Design the disc that carries three swinging razor blades in a robotic mower at 3,100 rpm. Heights are measured from the drive adaptor's seat, up positive. The adaptor has a 42 mm flange, a spigot 20 mm across and 3 mm long below the seat, and three M4 threads on a 15 mm radius; the spindle's end reaches down to -7.5 mm. Each blade, 35 × 18 × 0.9 mm, pivots at a radius of 62.5 mm with its upper face at -11.1 mm and must swing all the way round. Its M4 pivot screw runs in a headed brass insert, 8 mm long, for a 5.6 mm hole, and pulls outward with 28 N. A guard lies at least 2 mm above the seat. A cover 67 mm across and 1.6 mm thick, with a centring lip 43.6 mm across and 3 mm high and three 2.9 mm tapping screws on a 29.5 mm radius, must close the middle from below. Wet grass and stones strike the disc. 30,000 a year.

The disc should be light, because it has to stop quickly, and smooth below, where it rides over cut grass. Glass-filled nylon serves both. Spinning alone stresses the rim by only about 1360 × 23.4² = 0.7 MPa, so stiffness and stones set the walls.

The underside lies at -10.5 mm, 0.6 mm above the blades. It is flat out to a 72 mm radius, so the blades reach 18 mm beyond it and can fold under it. The plate is 3.2 mm thick. A rim 7 mm high and six ribs stiffen it from above, out of the grass.

The middle rises as a hat to the adaptor's seat, which leaves a well for the screws and the spindle's end. A 1.6 mm recess round the well takes the cover flush.

Bosses 8 mm high hold the inserts. These go in from above, so their heads bear on the boss and the screw cannot pull them through.

The model, in FreeCAD:

```python
"""Blade disc. Heights are from the ground at a cut of 40 mm: the adaptor's seat lies at z = 52."""

import math
import FreeCAD as App
import Part
from FreeCAD import Vector


def polar(radius, degrees, centre=(0, 0)):
    return (centre[0] + radius * math.cos(math.radians(degrees)), centre[1] + radius * math.sin(math.radians(degrees)))


def oblong(x0, x1, y0, y1, z):
    return Part.makePolygon([Vector(x0, y0, z), Vector(x1, y0, z), Vector(x1, y1, z), Vector(x0, y1, z), Vector(x0, y0, z)])


DRAFT = 1
CLEAR_D = 4.4  # CLEAR_D clears the adaptor's M4 screws
SMALL_BOSS_D = 6
SMALL_PILOT_D = 2.3
INSERT_HOLE, INSERT_L = 5.6, 8  # for M4 heat-set inserts, 6.3 over the knurl
DISC_R, DISC_Z, DISC_SEAT_Z, DISC_SCREWS = 72, 41.5, 52, [polar(15, angle) for angle in (60, 180, 300)]
DISC_COVER_R, DISC_COVER_T, DISC_COVER_SCREWS = 33.5, 1.6, [polar(29.5, angle) for angle in (30, 150, 270)]
PIVOT_R = 62.5
PIVOT_ANGLES = (0, 120, 240)


def slope(degrees):
    return math.tan(math.radians(degrees))


def section(corners):
    """A face of corners (radius, height) or (radius, height, corner radius), to revolve about z."""
    points = [Vector(c[0], 0, c[1]) for c in corners]
    radii = [c[2] if len(c) > 2 else 0 for c in corners]
    spans = []
    for before, here, after, radius in zip(points[-1:] + points, points, points[1:] + points[:1], radii):
        a, b = (here - before).normalize(), (after - here).normalize()
        turn = a.getAngle(b)
        reach, bulge = radius * math.tan(turn / 2), radius * (1 / math.cos(turn / 2) - 1)
        spans.append((here - a * reach, here + (b - a).normalize() * bulge if radius else None, here + b * reach))
    edges = []
    for (start, middle, end), following in zip(spans, spans[1:] + spans[:1]):
        if middle is not None:
            edges.append(Part.Arc(start, middle, end).toShape())
        edges.append(Part.LineSegment(end, following[0]).toShape())
    return Part.Face(Part.Wire(edges))


def peg(at, d, start, end, draft=0):
    """A round peg, d across at height start and narrowing toward height end."""
    seat, direction = Vector(at[0], at[1], start), Vector(0, 0, math.copysign(1, end - start))
    length = abs(end - start)
    if draft:
        return Part.makeCone(d / 2, d / 2 - length * slope(draft), length, seat, direction)
    return Part.makeCylinder(d / 2, length, seat, direction)


def bosses(points, face, root, d):
    """Drafted bosses, d across at their face."""
    return [peg(at, d, face, root, -DRAFT) for at in points]


pivots, recess = [polar(PIVOT_R, angle) for angle in PIVOT_ANGLES], DISC_Z + DISC_COVER_T

below = [(10.1, DISC_SEAT_Z - 3.5), (21.6, DISC_SEAT_Z - 3.5, 1), (22, recess), (DISC_COVER_R + 0.3, recess), (DISC_COVER_R + 0.4, DISC_Z), (DISC_R, DISC_Z)]
above = [(DISC_R - 0.2, DISC_Z + 7), (DISC_R - 2.6, DISC_Z + 7), (DISC_R - 2.8, DISC_Z + 3.2, 1), (DISC_COVER_R + 3, DISC_Z + 3.2), (DISC_COVER_R + 1.5, recess + 2.8), (25, recess + 2.8, 0.8), (24.8, DISC_SEAT_Z, 2), (10.1, DISC_SEAT_Z)]
disc = section(below + above).revolve(Vector(0, 0, 0), Vector(0, 0, 1), 360)

disc = disc.multiFuse(bosses(pivots, DISC_Z + INSERT_L, DISC_Z + 1, 2 * INSERT_HOLE) + bosses(DISC_COVER_SCREWS, recess + 8.5, recess + 1, SMALL_BOSS_D))

spread = 3.5 * slope(DRAFT)
rib = Part.makeLoft([
    oblong(23.5, DISC_R - 1.5, -0.9, 0.9, DISC_Z + 6.5),
    oblong(23.5 - spread, DISC_R - 1.5 + spread, -0.9 - spread, 0.9 + spread, DISC_Z + 3),
], True, True)
disc = disc.multiFuse([rib.rotated(Vector(0, 0, 0), Vector(0, 0, 1), 60 * i) for i in range(6)]).removeSplitter()

holes = [peg(at, INSERT_HOLE, DISC_Z, DISC_Z + INSERT_L) for at in pivots]
holes += [peg(at, SMALL_PILOT_D + 0.1, recess, recess + 8.5) for at in DISC_COVER_SCREWS]
holes += [peg(at, CLEAR_D, DISC_SEAT_Z, DISC_SEAT_Z - 3.5) for at in DISC_SCREWS]
disc = disc.cut(holes)

result = disc
Part.show(result)
```
